- Two 12 V batteries stand end to end on a shelf, and this part holds both down on a rough site.
- Datum: middle of the pair, on the shelf's surface.
- The pair is 364 mm long and 167 mm high; each battery weighs 6.5 kg.
- Vent covers on the lids leave a straight lane 19.4 mm wide along the middle.
- The shelf has M6 threads at 202 mm either side of the middle and ends at 230 mm.
- Bumps throw the batteries upward at 3 g, about 380 N in all.
- It must come off quickly, from above, to change a battery.
- Battery fumes and wash water.
- 200 needed each year.

The lane between the vent covers sets the width: flat bar of 19.05 mm just fits. I bend S235 bar, 3.175 mm thick, four times into a hat shape, drill it and coat it. One piece then holds both batteries with two screws.

Its inner faces stand 364 mm apart and 167 mm high, so it bears on the lids and stops the pair from sliding endwise.

The feet turn outward and carry 6.6 mm holes at ±202 mm, where a spanner reaches them from above. They end at 211 mm, still on the shelf. At 3 g each leg pulls 190 N, with its centre 18.4 mm from the screw. That bends the foot with 3.5 N m, or 167 MPa on the 21 mm³ section left beside the hole, below the 235 MPa yield.

CAD program (build123d, mm):

```python
"""Battery strap."""

from build123d import *

CLEAR = {3: 3.4, 4: 4.5, 5: 5.5, 6: 6.6, 8: 9, 10: 11, 12: 13.5}  # clearance holes
SIDES = (-1, 1)
BATTERY = (181, 76, 167)
BATTERY_GAP = 1
STRAP_W, STRAP_T, STRAP_BEND, STRAP_TOE = 19.05, 3.175, 5, 27


def xyz(point, y=0):
    return (point[0], y, point[1])


X = Vector(1, 0, 0)
Y = Vector(0, 1, 0)
STRAP_SCREWS = [(s * (BATTERY[0] + STRAP_TOE - 6), 0) for s in SIDES]


def strap_line():
    """The middle of the flat bar that holds both batteries down."""
    half, low = BATTERY[0] + BATTERY_GAP + STRAP_T / 2, STRAP_T / 2
    return [(-half - STRAP_TOE, low), (-half, low), (-half, BATTERY[2] + low), (half, BATTERY[2] + low), (half, low), (half + STRAP_TOE, low)]


with BuildPart() as strap:
    with BuildLine() as path:
        FilletPolyline(*[xyz(corner) for corner in strap_line()], radius=STRAP_BEND)
    with BuildSketch(Plane(path.line @ 0, Y, X)):
        Rectangle(STRAP_W, STRAP_T)
    sweep(path=path.line)
    with Locations(*STRAP_SCREWS):
        Hole(CLEAR[6] / 2)

result = strap.part
```
